This gear turns the toy's wheel axle, at up to 107 rpm and with up to 55 mN m when a child holds the wheel.

It is driven by a 10-tooth pinion, module 0.5, 20 degrees, shifted out by 0.3 module, whose axis is 10.5 mm away. Measured from the inner end of our gear's space, the pinion runs from 1.9 to 5.9 mm. From 0 to 1.9 mm the same neighbour carries a wheel 15.7 mm across, which ours must pass.

The axle is 2.0 mm steel with a knurl 2.18 mm over its crests. It comes in from the outer side and has a 2.5 mm shoulder at 5.9 mm. The gear must not turn or creep on it. Fixed faces stand at -0.15 and 6.05 mm.

Greased, in a closed case. Two per toy, 200,000 a year.

A centre distance of 10.5 mm with a 10-tooth pinion gives 32 teeth, shifted in by 0.3 module to match. They are 3.4 mm wide and sit at the outer end, from 2.5 to 5.9 mm, where only the pinion is in reach. At 55 mN m the tooth force is 55 / 8 = 6.9 N, about 14 MPa at the root, so moulded acetal is strong enough.

A slim hub runs on inward for the other 2.5 mm, so the bore can grip over 5.6 mm. The hub is 4.2 mm across and passes the neighbour's large wheel with 0.5 mm to spare.

The bore is 1.98 mm, 0.2 mm less than the knurl's crests, which bite into it. A short lead-in at the outer end guides the axle, whose shoulder stops the press at the right depth. The outer face has a ring sunk 1.4 mm deep, which evens out the walls and hides the gate's stub.

The part in build123d (millimetres):

```python
"""Output gear. It is pressed on up to the axle's shoulder."""

import math
from build123d import *

BOSS_DRAFT = 0.6
MODULE, PRESSURE_ANGLE, SHIFT, BACKLASH = 0.5, 20, 0.3, 0.06
OUTPUT_TEETH = 32
GEAR_W = 1.9
OUTPUT_W = 3.4
GEAR_GAP = 0.6
OUTPUT_RECESS = (2.3, 6, 1.4)
AXLE_D = 2
KNURL_BORE = 1.98  # a knurl's crests, 2.18 across, bite 0.2 into it
SIDES = (-1, 1)
GEAR_LENGTH = GEAR_W + GEAR_GAP + OUTPUT_W


def slope(degrees):
    return math.tan(math.radians(degrees))


def polar(centre, radius, degrees):
    return centre[0] + radius * math.cos(math.radians(degrees)), centre[1] + radius * math.sin(math.radians(degrees))


def across(axis, at=0.0):
    """The plane square to an axis; on it x has (y, z), y has (x, z) and z has (x, y)."""
    return {"x": Plane.YZ.offset(at), "y": Plane.XZ.offset(-at), "z": Plane.XY.offset(at)}[axis]


def turned(axis, spot, *steps):
    """A round boss or hole along an axis, through steps of (place, diameter)."""
    def point(at, r):
        return across(axis, at).from_local_coords((spot[0] + r, spot[1]))
    corners = [point(steps[0][0], 0), *(point(at, d / 2) for at, d in steps), point(steps[-1][0], 0)]
    return Solid.revolve(Face(Wire.make_polygon(corners)), 360, Axis(corners[0], across(axis).z_dir))


def post(axis, spot, d, tip, root, draft=BOSS_DRAFT):
    """A drafted boss or core pin, d across at its tip."""
    return turned(axis, spot, (tip, d), (root, d + 2 * abs(root - tip) * slope(draft)))


def tip_radius(teeth):
    return MODULE * (teeth / 2 + 1 + (SHIFT if teeth < 17 else -SHIFT))


def gear_face(teeth):
    """Involute teeth with fully rounded roots, the first along x. Pinions are shifted out and wheels in; the backlash comes off the wheels."""
    pressure, tip = math.radians(PRESSURE_ANGLE), tip_radius(teeth)
    shift, thinned = (SHIFT, 0) if teeth < 17 else (-SHIFT, BACKLASH / MODULE)
    base, root = MODULE * teeth / 2 * math.cos(pressure), tip - 2.25 * MODULE
    foot = max(base, root + 0.6 * MODULE)

    def half_angle(r):
        roll = math.acos(base / r)
        return math.degrees((math.pi / 2 + 2 * shift * math.tan(pressure) - thinned) / teeth + math.tan(pressure) - pressure - math.tan(roll) + roll)

    edges, pitch = [], 360 / teeth
    for k in range(teeth):
        up, down = ([polar((0, 0), r, k * pitch + way * half_angle(r)) for r in (foot, foot + 0.45 * (tip - foot), tip)] for way in SIDES)
        edges += [Edge.make_three_point_arc(*up), Edge.make_line(up[2], down[2]), Edge.make_three_point_arc(*down[::-1]),
                  Edge.make_three_point_arc(down[0], polar((0, 0), root, (k + 0.5) * pitch), polar((0, 0), foot, (k + 1) * pitch - half_angle(foot)))]
    return Face(Wire(edges))


def sunk_web(recess, face, way):
    """A ring-shaped recess in a gear's face, between hub and rim."""
    hub, rim, depth = recess
    with BuildPart() as web:
        with BuildSketch(Plane.XZ):
            Polygon((hub, face), (hub + 0.2, face + way * depth), (rim - 0.2, face + way * depth), (rim, face), align=None)
        revolve(axis=Axis.Z)
    return web.part


hub = GEAR_LENGTH - OUTPUT_W
with BuildPart() as gear:
    extrude(gear_face(OUTPUT_TEETH).translate((0, 0, hub)), OUTPUT_W, (0, 0, 1))
    add(post("z", (0, 0), 4.2, 0, hub))
    add([turned("z", (0, 0), (0, KNURL_BORE), (GEAR_LENGTH - 0.3, KNURL_BORE), (GEAR_LENGTH, AXLE_D + 0.15)), sunk_web(OUTPUT_RECESS, GEAR_LENGTH, -1)], mode=Mode.SUBTRACT)

result = gear.part
```
